A robot's head is a white plastic tub with 3 mm walls, and it needs a lid that comes off for service. Heights are from the tub's rim, plan positions from the pan axis. The rim outlines two joined boxes: x -101 to 120, y -60 to 108, and x -123 to 110, y -172 to -59. Through the first runs an arm tube along x, 108 mm wide about y = 0, from 1 to 63 mm high; at the -x wall a 32 mm motor lies beside it at y = 80. In the second box nothing rises more than 1 mm above the rim. M3 threads wait at height 1 mm at (-30, -68) and (60, -68), and on 8 mm pillars that end at height 64 mm at (-30, 66) and (60, 66). It bears no load. We build 120 heads a year.

The lid continues the tub, so it is moulded in the same white ABS with 3 mm walls, 1 degree of draft and 4.5 mm rounded edges.

Over the arm the roof stands 67 mm above the rim: its inner face rests on the 64 mm pillars and clears the tube by 1 mm. Over the second box it drops to 8 mm, since nothing there needs height.

Both end walls are notched from the rim upward, so the lid lifts straight off with the arm in place. The +x notch fits the tube with 0.4 mm at each side near the top, widening downward for release. The -x notch runs on to y = 100 to pass the motor.

Two 3.4 mm holes in the high roof meet the pillars. In the low roof, two short bosses reach down to the threads, so their screws don't bend it.

CAD program (OpenSCAD, mm):

```openscad
// Head cover.

$fn = 96;
eps = 0.01;

CLEAR = 3.4;  // M3
WALL = 3;
DRAFT = 1;
EDGE_R = 4.5;
EDGE_FN = 40;
LEAN = tan(DRAFT);
HEAD_TOP = 1669;
HEAD_Y = [-60, 108];
HEAD_TOP_X = [-101, 120];
BOX_Y = [-172, -59];
BOX_TOP = 1610;
BOX_TOP_X = [-123, 110];
HEAD_SEAM_Z = 1602;
COVER_BOSSES = [for (x = [-30, 60]) [x, -68]];
COVER_PILLARS = [for (x = [-30, 60]) [x, 66]];
ARM_Z = 1634;
ARM_H = 62;
ARM_W = 108;
COVER_Y = 100;
TRAY_T = 5;
TRAY_Z = ARM_Z - ARM_H / 2 - TRAY_T;

step = BOX_TOP - HEAD_SEAM_Z;
top = HEAD_TOP - HEAD_SEAM_Z;
tray = TRAY_Z + TRAY_T - HEAD_SEAM_Z;

function about(size, middle = 0) = [middle - size / 2, middle + size / 2];
function within(span, t) = [span[0] + t, span[1] - t];

// Upright cylinders that start at the points, at height z.
module rounds(points, z, d, length) {
    for (p = points)
        translate([p[0], p[1], z])
            cylinder(d = d, h = length);
}

// Upright cones that start with that diameter at the points and widen by the draft.
module wells(points, z, d, length) {
    for (p = points)
        translate([p[0], p[1], z])
            cylinder(r1 = d / 2, r2 = d / 2 + LEAN * length, h = length);
}

// A block with those limits at z = 0, whose sides lean in by the draft.
module drafted(xs, ys, zs) {
    foot_x = within(xs, LEAN * zs[0]);
    foot_y = within(ys, LEAN * zs[0]);
    w = foot_x[1] - foot_x[0];
    d = foot_y[1] - foot_y[0];
    h = zs[1] - zs[0];
    translate([(xs[0] + xs[1]) / 2, (ys[0] + ys[1]) / 2, zs[0]])
        linear_extrude(height = h, scale = [1 - 2 * LEAN * h / w, 1 - 2 * LEAN * h / d], slices = 1)
            square([w, d], center = true);
}

// The upper half of a ball.
module dome(r) {
    rotate_extrude($fn = EDGE_FN)
        polygon([[0, 0], for (a = [0 : 360 / EDGE_FN : 90]) [r * cos(a), r * sin(a)]]);
}

// The centre of a corner's rounding at height z; way points into the lid.
function corner_at(x, y, way, z, r) =
    let (inset = LEAN * z + r / cos(DRAFT))
    [x + way[0] * inset, y + way[1] * inset, z];

// A leaning round post with a domed top, for one corner of a lid.
module post(x, y, way, zs, r) {
    hull() {
        translate(corner_at(x, y, way, zs[0], r))
            cylinder(r1 = r, r2 = 0, h = r, $fn = EDGE_FN);
        translate(corner_at(x, y, way, zs[1] - r, r))
            dome(r);
    }
}

// A drafted block with round sides and top edges; xs and ys hold at z = 0.
module lid(xs, ys, zs, r) {
    hull() {
        post(xs[0], ys[0], [1, 1], zs, r);
        post(xs[1], ys[0], [-1, 1], zs, r);
        post(xs[1], ys[1], [-1, -1], zs, r);
        post(xs[0], ys[1], [1, -1], zs, r);
    }
}

// The tops of housing and camera box; z = 0 is the seam, and the inner form runs on below it.
module cover_form(t) {
    foot = t > 0 ? -1 : 0;
    lid(within(BOX_TOP_X, t), within(BOX_Y, t), [foot, step - t], EDGE_R - t);
    lid(within(HEAD_TOP_X, t), within(HEAD_Y, t), [foot, top - t], EDGE_R - t);
    drafted(within([HEAD_TOP_X[0], BOX_TOP_X[1]], t + 0.5), about(30, HEAD_Y[0]), [foot, step - t]);
}

module arm_notches() {
    near = -ARM_W / 2 - 0.4;
    h = top - WALL;
    lean = LEAN * (h + eps);
    for (side = [[HEAD_TOP_X[0], COVER_Y + 0.4], [HEAD_TOP_X[1], -near]]) {
        far = side[1];
        translate([side[0] - 8, 0, 0])
            rotate([90, 0, 90])
                linear_extrude(height = 16)
                    polygon([[near - lean, -eps], [far + lean, -eps], [far, h], [near, h]]);
    }
}

module cover() {
    difference() {
        union() {
            difference() {
                cover_form(0);
                cover_form(WALL);
                arm_notches();
            }
            wells(COVER_BOSSES, tray, 7, step - WALL - tray + eps);
        }
        rounds(COVER_BOSSES, 0, CLEAR, step + eps);
        rounds(COVER_PILLARS, top - WALL - eps, CLEAR, WALL + 2 * eps);
    }
}

cover();
```
